In a robot's wrist joint this piece carries the drive board, cools its power chips and is centred by a 12.5 mm cable tube, whose end is stepped to 12 mm for a 12 x 18 x 4 bearing. Heights count from its supports, three M3 threads on a 58 mm circle at 45°, 165° and 285°: the bearing lies from -1 to 3 mm, the board's underside at 8 mm with M3 holes on the same circle at 60°, 180° and 300°, and the chips hang 0.8 mm below it over a 10 x 14 x 1.5 mm soft pad, 19 mm out at 172°. An M6 x 0.75 solenoid seats at 3 mm, 20.5 mm out at 243°; encoder heads, each on two M2 screws 8 mm apart, sit 19.5 mm out at 210° below and 15 mm out at 330° above; leads pass the edge at 0°, 132°, 210° and 330° inside a 70 mm housing, and 9,000 are needed yearly.

Posts, pad seat, bearing hub and notches at 9,000 a year suit one die casting in A380, which also conducts the heat away. Only the bearing's seat and the holes are machined.

The plate is 66 mm across and 3 mm thick. Three tapered posts lift the board to 8 mm. Under the chips a pedestal rises to 6 mm, which is 8 less 0.8 for the chips and 1.2 for the pad, squeezed by a fifth from its 1.5 mm. On a flat plate the pad would have to fill 4.2 mm, with 3.5 times the thermal resistance. Over a 5.7 mm pedestal the pad would only just fill its gap, and a casting 0.1 mm low would leave the chips without contact. The pedestal's sides lean 5° so that it leaves the die. The plate's edge and notches have 2° of draft too; the die parts at the plate's top face, where the notches are 0.2 mm narrower than at the underside. A rib 6 mm wide joins the pedestal to the post at 180°, because the gap between their feet would be only 0.6 mm, and so thin a blade of die steel soon breaks.

A hub 2 mm deep below the plate gives the 4 mm bearing its full seat and a ledge to rest on. Four notches in the edge let the leads up to the board, 9 mm wide at 0° and 132° and 5 mm at the encoders.

The part in build123d (millimetres):

```python
"""Small heat sink plate."""

import math
from types import SimpleNamespace as Sizes
from build123d import *

WRIST_STEP = 94.65  # axis 4 to axis 6
SHOULDER_STEP = 135.85  # upper arm beside axis 1
LARGE = Sizes(
    name="Large",
    seam=58, barrel=59, out=65.35, port=SHOULDER_STEP - 65.35, mouth=-59,  # radii; output face, port face, open end
    rim=41.5, slope=18,  # the slanted face under the cap
    crotch=0.6, brow=2, flare=26,  # how far the port's blend runs onto the barrel: below, above, at the sides
    dome=[(58.8, 24.2, 62.4), (57, 44, 66.5), (54.5, 57, 68), (54, 57, 68.5), (32, 62.5, 67.5), (6, 65.2, 66)],  # radius, height at the back, at the port
    posts={45: 14, 135: 8, 225: 8, 315: 14}, post_r=49,  # cap screws: angle and length of the standoff under each
    stands=(33, 123, 213, 303),  # the plate has standoffs of its own, and stays put when the board is changed
    bolt=4, bolts=12, bolt_r=51, lip=2.5,  # coupling
    bolt_len=10, bolt_thread=9, pilot=46.5, hub=5, twist=10, keyhole=8.5, key_len=12,  # keyholes and pilot
    wall=4.4, bulkhead=6, window=(18, -10, 34),  # casting; cable window: width, from, to
    gear_size=25, gear_r=55, gear_len=34, ring_len=24, spline_r=42.5, flex_r=31.5,  # hat-type strain wave unit
    fixes=12, fix_r=51, fix_len=30, outs=16, out_r=38.5, out_len=12, oring=(67, 1.5),  # its screws and seal
    stator_r=38, gap_r=22, stack=22, turns=4, kt=0.135, amps=(11, 16),  # frameless motor: N m/A; steady and peak current
    bearing=(25, 37, 7), shoulder_r=14, shaft_bore=19.5, tube=(18, 15), tube_bearing=(17, 23, 4),
    clutch=(25.5, 32, 380), star=(17, 7), circlip=(23.9, 1.2, 3, 4.4),  # bore, outside, newtons; radius and width of an arm's root; groove, thickness, back, lug
    v_ring=("V-25A", 4, 4.7, 6),  # type, section, width of the body, fitted width
    solenoid_r=32, star_arms=6, wheel_r=22, magnet_r=14, board_r=53,  # brake, encoders, board
    motor_at=165, brake_at=245, wheel_at=200, magnet_at=335, pad=(32, 115, 18, 26),  # angles; gap pad: radius, angle, size
    sockets=dict(J1=(0, -29, 90), J2=(25, 16, 326), J3=(0, 14, 90), J4=(36, -6, 0), J6=(-22, -15, 245)), motor_r=32, reader_r=42, bulk=[(8, 34), (22, -30)],  # x, y, facing
    grams=dict(gear=1310, stator=560, rotor=140), rated=108, peak=150,  # N m: the gear's average limit, and the joint's most
)
SMALL = Sizes(
    name="Small",
    seam=37.5, barrel=38, out=47, port=WRIST_STEP - 47, mouth=-41.5,
    rim=23.5, slope=22,
    crotch=3, brow=0.8, flare=17,
    dome=[(37.9, 10, 40.6), (36.2, 38, 46), (34.5, 56, 51), (36, 53, 53.5), (23, 55.4, 55.4), (6, 55.5, 55.5)],
    posts={60: 12, 180: 12, 300: 12}, post_r=29,
    stands=(45, 165, 285),
    bolt=3, bolts=10, bolt_r=32.25, lip=2,
    bolt_len=8, bolt_thread=7.5, pilot=29, hub=4, twist=12, keyhole=6.5, key_len=10,
    wall=3.6, bulkhead=5, window=(14, -8, 22),
    gear_size=14, gear_r=35, gear_len=23.5, ring_len=15.5, spline_r=25, flex_r=18,
    fixes=8, fix_r=32, fix_len=20, outs=8, out_r=22, out_len=10, oring=(38, 0.8),
    stator_r=25, gap_r=15, stack=10, turns=3.5, kt=0.09, amps=(1.8, 4.5),
    bearing=(17, 26, 5), shoulder_r=9.5, shaft_bore=13.2, tube=(12.5, 10), tube_bearing=(12, 18, 4),
    clutch=(17.5, 23, 80), star=(12.5, 4.5), circlip=(16.2, 1, 2.3, 3.8),
    v_ring=("V-16A", 3, 3.4, 4.5),
    solenoid_r=20.5, star_arms=5, wheel_r=15, magnet_r=10.5, board_r=33,
    motor_at=132, brake_at=243, wheel_at=210, magnet_at=330, pad=(19, 172, 10, 14),
    sockets=dict(J1=(4, -23.5, 100), J2=(8.5, 16.5, 322), J3=(-1, 12.5, 90), J4=(18, -1.5, 0), J6=(-8, -6.5, 220)), motor_r=19, reader_r=23.5, bulk=[(-1, 24)],
    grams=dict(gear=410, stator=120, rotor=32), rated=11, peak=28,
)
STAR_Z = 1
STAR_T = 1.5
FRICTION_CORD = 1
PLATE_Z, PLATE_T, PLATE_HUB, PLATE_H = 12, 3, 2, 8
PEDESTAL_H = 6  # squeezes the gap pad by a fifth
DRAFT = 2  # of the plate's edge and notches; the die parts at the plate's top face
BEARING_PRESS = 0.01
SHIELD_H = 9
ROD_OFFSET = 2.5
NOTCH_W = 9
LEAD_NOTCH_W = 5
NOTCH_R = 2.2
READER_SCREW_PITCH = 8
SLIDE_T, SLIDE_PLAY, BAND_T, BAND_REBATE = 0.8, 1, 1.2, 0.4
for j in (LARGE, SMALL):
    j.gear = j.hub - j.out  # face of the circular spline
    j.seat = j.gear + j.gear_len  # underside of the bulkhead
    j.floor = j.seat + j.bulkhead
    j.iron = j.floor + 1 + j.turns  # underside of the stator's stack
    j.plug = j.iron + j.stack + j.turns + 1  # underside of the motor shield
    j.top = j.plug + SHIELD_H
    j.sleeve = j.plug + j.bearing[2] - 2
    j.plate = j.top + PLATE_Z
    j.board = j.plate + PLATE_H
    j.spline_len = j.gear_len - j.ring_len + 2
    j.band_z = j.lip - BAND_REBATE
    j.band_h = j.out + j.mouth - j.band_z
    j.slide_h = j.band_h - SLIDE_PLAY
    j.slide_r = j.seam - BAND_T - SLIDE_T
    j.journal = j.bearing[0] / 2
    j.boss_r = j.tube_bearing[0] / 2 + 3  # round the cable tube's foot
    j.lip_r = j.bearing[1] / 2 - 1.5
    j.pin_r = j.solenoid_r - ROD_OFFSET
    j.groove = j.top + STAR_Z + STAR_T / 2  # an O-ring centres the brake star
    j.friction_ring = (j.bearing[0] - 1.5, FRICTION_CORD)
    j.notch_r = j.board_r - 5.5
    j.grommet_r = j.board_r - 3
PITCH = {2: 0.4, 2.5: 0.45, 3: 0.5, 4: 0.7, 5: 0.8, 6: 1, 8: 1.25}
CLEARANCE = {2: 2.2, 2.5: 2.7, 3: 3.4, 4: 4.5, 5: 5.5, 6: 6.6}
UP = (Align.CENTER, Align.CENTER, Align.MIN)
DOWN = (Align.CENTER, Align.CENTER, Align.MAX)


def sin(a):
    return math.sin(math.radians(a))


def cos(a):
    return math.cos(math.radians(a))


def tan(a):
    return math.tan(math.radians(a))


def polar(r, a, aside=0):
    return (r * cos(a) - aside * sin(a), r * sin(a) + aside * cos(a))


for j in (LARGE, SMALL):
    j.sockets |= {ref: (*polar(r, a), a) for ref, r, a in (("J5", j.motor_r, j.motor_at), ("J7", j.reader_r, j.wheel_at), ("J8", j.reader_r, j.magnet_at))}


def above(z):
    return Plane.XY.offset(z)


def chamfered(profile):
    """The corners of a half section of (radius, z) or (radius, z, chamfer)."""
    corners = []
    for k, p in enumerate(profile):
        if len(p) == 2:
            corners.append(p)
            continue
        for q in (profile[k - 1], profile[(k + 1) % len(profile)]):
            f = p[2] / math.dist(p[:2], q[:2])
            corners.append((p[0] + (q[0] - p[0]) * f, p[1] + (q[1] - p[1]) * f))
    return corners


def section(profile):
    with BuildSketch(Plane.XZ) as half:
        with BuildLine():
            Polyline(*chamfered(profile), close=True)
        make_face()
    return half.sketch


def turned(profile):
    with BuildPart() as part:
        revolve(section(profile), Axis.Z)
    return part.part


def holes(face, at, d, depth, thread=0, pitch=None, reamed=False):
    """Like holes that go into a face; thread is the tapped depth."""
    pitch = pitch or PITCH.get(d)
    return Sizes(face=face, at=at, d=d, depth=depth, thread=thread, pitch=pitch, reamed=reamed, core=d - pitch if thread else d)


def drills(h):
    """What these holes take away, with the drill's point."""
    mouth = [(h.d / 2, 0), (h.d / 2, -h.thread), (h.core / 2, -h.thread)] if h.thread else [(h.d / 2, 0)]
    tool = turned([(0, 0), *mouth, (h.core / 2, -h.depth), (0, -h.depth - h.core / 2 * tan(20))])
    return [h.face.location * Pos(*p) * tool for p in h.at]


def post_places(j):
    return [polar(j.post_r, a) for a in j.posts]


def stand_places(j):
    return [polar(j.post_r, a) for a in j.stands]


def notches(list_of):
    """Round-ended cable notches that run out through the edge: (angle, radius of the root, width)."""
    with BuildSketch() as cuts:
        for a, root, width in list_of:
            with Locations(Rot(0, 0, a) * Pos(root + 20, 0)):
                RectangleRounded(40, width, NOTCH_R)
    return cuts.sketch


def edge_notches(j, deeper=0):
    return [(j.motor_at, j.notch_r - 2 * deeper, NOTCH_W), *[(a, j.board_r - 4.5 - deeper, LEAD_NOTCH_W) for a in (j.wheel_at, j.magnet_at)]]


def reader_screws(r, a):
    return [polar(r + 4.5, a, side * READER_SCREW_PITCH / 2) for side in (-1, 1)]


def plate_core(j):
    seat = j.tube_bearing[1] / 2
    return turned([(0, -PLATE_HUB), (seat - 1.5, -PLATE_HUB), (seat - 1, PLATE_T), (0, PLATE_T)])


def plate_casting(j):
    seat = j.tube_bearing[1] / 2
    r, a, deep, wide = j.pad
    with BuildPart() as part:
        Cone(j.board_r - PLATE_T * tan(DRAFT), j.board_r, PLATE_T, align=UP)
        extrude(notches([(0, j.notch_r - 1.5, NOTCH_W), *edge_notches(j, 1.5)]), amount=PLATE_T + 1, taper=DRAFT, mode=Mode.SUBTRACT)
        Cone(seat + 2, seat + 2.4, PLATE_HUB, align=DOWN)
        with Locations(above(PLATE_T)), Locations(*post_places(j)):
            Cone(3.6, 3.2, PLATE_H - PLATE_T, align=UP)
        with BuildSketch(above(PLATE_T)):
            with Locations(Rot(0, 0, a) * Pos(r, 0)):
                RectangleRounded(deep + 1, wide + 1, 1.5)
        extrude(amount=PEDESTAL_H - PLATE_T, taper=5)
        with BuildSketch(above(PLATE_T)):  # a rib to the post at 180° closes a gap too narrow for die steel
            with Locations((-j.post_r, 0)):
                Rectangle(7, 6, align=(Align.MIN, Align.CENTER))
        extrude(amount=PEDESTAL_H - PLATE_T, taper=5)
        add(plate_core(j), mode=Mode.SUBTRACT)
    return part.part


def plate_holes(j):
    through = PLATE_T + 2
    return Sizes(posts=holes(above(PLATE_H), post_places(j), 3, PLATE_H + 2.5, PLATE_H + 1.5), stands=holes(above(PLATE_T), stand_places(j), CLEARANCE[3], PLATE_T + 0.5),
                 solenoid=holes(above(PLATE_T), [polar(j.solenoid_r, j.brake_at)], 6, through + 1, through, pitch=0.75),
                 readers=holes(above(PLATE_T), reader_screws(j.wheel_r, j.wheel_at) + reader_screws(j.magnet_r, j.magnet_at), 2, through + 1, through))


j = SMALL

with BuildPart() as part:
    add(plate_casting(j))
    with Locations(above(PLATE_T)):
        Cylinder((j.tube_bearing[1] - BEARING_PRESS) / 2, j.tube_bearing[2], align=DOWN, mode=Mode.SUBTRACT)
    drilled = plate_holes(j)
    for h in (drilled.posts, drilled.stands, drilled.solenoid, drilled.readers):
        add(drills(h), mode=Mode.SUBTRACT)

result = part.part
```
